We need the lower half of a toy puppy's paw, 800,000 a year. It closes the paw, holds a rubber sole and slides on its toe when the paw tips forward.

Heights are from the floor, the rest from the ankle axis. The upper shell meets it at height 25: 63 mm wide, 44.5 mm to the toe, 24 mm to the heel, with two toe grooves 2.2 mm deep in its front edge, about 13 mm either side of the middle.

Two 2.9 mm screws at x ±14.5 are driven up from below, with heads 5.5 mm across. They clamp against the shell at height 27.5, inside round sockets of 8.9 mm bore.

The sole's tread, 16 × 22 mm with 5 mm corners, is centred 5 mm ahead and reaches the floor. Its 19 × 32 mm flange rests inside at height 5.5. A child may pull the sole with 90 N. Everything but the tread stays at least 3 mm off the floor. Tools open straight.

The toe has to slide and the outside shows, so this is a moulded ABS bowl with 1.5 mm walls, parted at its rim at height 25. Its underside is 4 mm off the floor, and the grooves run on down from the shell.

The sole goes in from above. Its window is 16.3 × 22.3 mm, smaller than the flange, so a pull on the sole is carried by the floor plate.

Two hollow towers rise to height 27.5 and carry that pull to the screws. They are 8.6 mm across at the top, which fits the shell's sockets with 0.15 mm all round, and have a 0.4 mm lead-in. Their bores open downward and are 6.2 mm wide at the top, enough for the heads, which bear under a 1.5 mm roof. At 45 N each, the tower's wall sees under 2 MPa of tension. The sole's middle is 5 mm ahead of the screws, which can add 225 N·mm to each tower, or 5 MPa of bending. Together that is under 7 MPa, and ABS yields at about 40 MPa.

Towers and bores are drafted by 1 degree along the mould's opening.

CAD program (build123d, mm):

```python
"""Paw base."""

import math
from collections import namedtuple
from functools import cache
from itertools import dropwhile
from build123d import *

HEM_Z = 29
MOUTH_Z, MOUTH_PITCH = 54, -36  # the paw's mouth is high in front
slanted = lambda radius, pitch: radius / math.cos(math.radians(pitch))
PAW_WALL = 1.5
PAW_PARTING = 25
PAW_WIDEST_Y = -9
WELL_WALL = 1.2
WAISTLINE, MOUTH_RADIUS = (PAW_WIDEST_Y, PAW_PARTING, 31.5, 35.5, 33, 0), 21.5
SHELL_ROWS = [WAISTLINE, (-8.6, 31, 31.1, 35.4, 32.5, -7), (-7, 38, 29.5, 35.2, 31.4, -17), (-4, 46, 26.3, 33, 29.6, -27), (0, MOUTH_Z, MOUTH_RADIUS, *[slanted(MOUTH_RADIUS, MOUTH_PITCH)] * 2, MOUTH_PITCH)]
BASE_ROWS = [(PAW_WIDEST_Y, z, half, toe, heel, 0) for z, half, toe, heel in ((4, 21, 18, 21), (7, 24.5, 24.5, 26), (12, 28, 30.5, 30), (19, 30.8, 34.5, 32.4))] + [WAISTLINE]
TOE_ANGLE, TOE_GROOVE = 24, 2.2
PAW_SCREWS, TOWER = [(-14.5, 0), (14.5, 0)], 8.6  # x and y of the screws; the diameter of their towers at the top
SOLE = (16, 22)
SOLE_Y = -5
SOLE_CORNER = 5
CLEARANCE = 3.3
DRAFT = 1
LEAD_IN = 0.4
Ring = namedtuple("Ring", "x y z half front back full_front full_back pitch lean", defaults=(2, 2, 0, 0))


def eased(rows, count):
    """Rings at even steps, on curves that pass through the given ones and never overshoot them."""
    steps = [math.hypot(math.dist(a[:3], b[:3]), max(abs(v - u) for u, v in zip(a[3:6], b[3:6]))) for a, b in zip(rows, rows[1:])]
    rates = [[(v - u) / h for u, v in zip(a, b)] for a, b, h in zip(rows, rows[1:], steps)]
    slopes = [rates[0], *([2 * p * q / (p + q) if p * q > 0 else 0 for p, q in zip(a, b)] for a, b in zip(rates, rates[1:])), rates[-1]]
    for i in range(count):
        s, k = i * sum(steps) / (count - 1), 0
        while k < len(steps) - 1 and s > steps[k]:
            s, k = s - steps[k], k + 1
        t, h = s / steps[k], steps[k]
        yield Ring(*((1 + 2 * t) * (1 - t) ** 2 * a + t * (1 - t) ** 2 * h * p + t * t * (3 - 2 * t) * b + t * t * (t - 1) * h * q for a, b, p, q in zip(rows[k], rows[k + 1], slopes[k], slopes[k + 1])))


def moved(point, way, by):
    return [p + w * by for p, w in zip(point, way)]


@cache
def lattice(rows, count, around, relief):
    """The planes of the rings, the points round each, and the way inward from each point."""
    grid, planes = [], []
    for r in eased(rows, count):
        plane, points = Plane(Pos(r.x, r.y, r.z) * Rot(r.pitch, r.lean, 0)), []
        middle, axes = tuple(plane.origin), list(zip(plane.x_dir, plane.y_dir))
        for k in range(around):
            bearing = 90 + 360 * (k + 0.5) / around
            c, s = math.cos(math.radians(bearing)), math.sin(math.radians(bearing))
            depth, full = (r.front, r.full_front) if s < 0 else (r.back, r.full_back)
            out = [u * r.half * c + v * depth * s for u, v in axes]
            points.append(moved(middle, out, (abs(c) ** full + abs(s) ** full) ** (-1 / full) - (relief(r.z, bearing) / math.hypot(*out) if relief else 0)))
        grid.append(points)
        planes.append(plane)

    def inward(i, k):
        (a, b, c), (u, v, w) = moved(grid[i][(k + 1) % around], grid[i][k - 1], -1), moved(grid[min(i + 1, count - 1)][k], grid[max(i - 1, 0)][k], -1)
        normal = (c * v - b * w, a * w - c * u, b * u - a * v)
        return [n / math.hypot(*normal) for n in normal]

    return planes, grid, [[inward(i, k) for k in range(around)] for i in range(count)]


def skinned(grid, tolerance):
    """The solid inside these rings of points."""
    skin = Face.make_surface_from_array_of_points([ring + ring[:1] for ring in grid], tol=tolerance, min_deg=3, max_deg=3)
    return Solid(Shell([skin, *(Face(Wire([edge])) for edge in skin.edges() if edge.is_closed)]))


def hull(rows, wall=0.0, count=60, around=60, relief=None, ends=(1, 1)):
    """A smooth solid through the rings, or with wall the room inside it. relief(z, bearing) sinks the surface; an end of -1 leaves the room open there."""
    planes, grid, inward = lattice(tuple(rows), count, around, relief)
    if wall:
        grid = [[moved(p, n, wall) for p, n in zip(*ring)] for ring in zip(grid, inward)]
        for i, way, end in ((0, 1, ends[0]), (-1, -1, ends[1])):
            lid = planes[i].offset(way * end * wall)
            height = lambda p: (Vector(p) - lid.origin).dot(lid.z_dir)
            grid = grid[::way]
            grid = ([[moved(p, lid.z_dir, -height(p)) for p in grid[0]]] + list(dropwhile(lambda ring: min(way * height(p) for p in ring) < 0.01, grid[1:])))[::way]
    return skinned(grid, 0.06)


def off(bearing, aim):
    """Degrees from aim to bearing, the short way round."""
    return (bearing - aim + 180) % 360 - 180


@cache
def paw(upper, wall=0.0):
    def toes(z, bearing):
        fade = (1 + math.cos(math.pi * min(max((z - 27) / 13, 0), 1))) / 2
        return TOE_GROOVE * fade * sum(math.exp(-(off(bearing, -90 + side * TOE_ANGLE) / 5.5) ** 2) for side in (-1, 1))

    full = lambda z: 2 + 0.2 * min((MOUTH_Z - z) / (MOUTH_Z - PAW_PARTING), 1)
    rings = [Ring(0, y, z, half, toe, heel, full(z), 2, pitch) for y, z, half, toe, heel, pitch in (SHELL_ROWS if upper else BASE_ROWS)]
    return hull(rings, wall, 24 if upper else 14, 144, toes, (-1, -1) if upper else (1, -1))


PAW_FLOOR = BASE_ROWS[0][1] + PAW_WALL
TOWER_TOP = HEM_Z - PAW_WALL
TAPER = math.tan(math.radians(DRAFT))


def towers(top, bottom, grow=0.0):
    """The two columns that the paw's screws stand in."""
    radius = TOWER / 2 + grow
    return [Solid.make_cone(radius + (top - bottom) * TAPER, radius, top - bottom, Plane((x, y, bottom))) for x, y in PAW_SCREWS]


outside, room = paw(False), paw(False, PAW_WALL)
columns, bores = towers(TOWER_TOP, PAW_FLOOR - 0.5), towers(TOWER_TOP - PAW_WALL, 0, -WELL_WALL)
with BuildPart() as piece:
    add(outside)
    add(room, mode=Mode.SUBTRACT)
    add(columns)
    chamfer(piece.edges().group_by(Axis.Z)[-1], LEAD_IN)
    add(bores, mode=Mode.SUBTRACT)
    with Locations(*[(x, y, TOWER_TOP) for x, y in PAW_SCREWS]):
        Cylinder(CLEARANCE / 2, 3 * PAW_WALL, mode=Mode.SUBTRACT)
    with BuildSketch(Plane.XY.offset(PAW_FLOOR)):  # the window that the sole looks through
        with Locations((0, SOLE_Y)):
            RectangleRounded(SOLE[0] + 0.3, SOLE[1] + 0.3, SOLE_CORNER)
    extrude(amount=-2 * PAW_WALL, mode=Mode.SUBTRACT)

result = piece.part
```
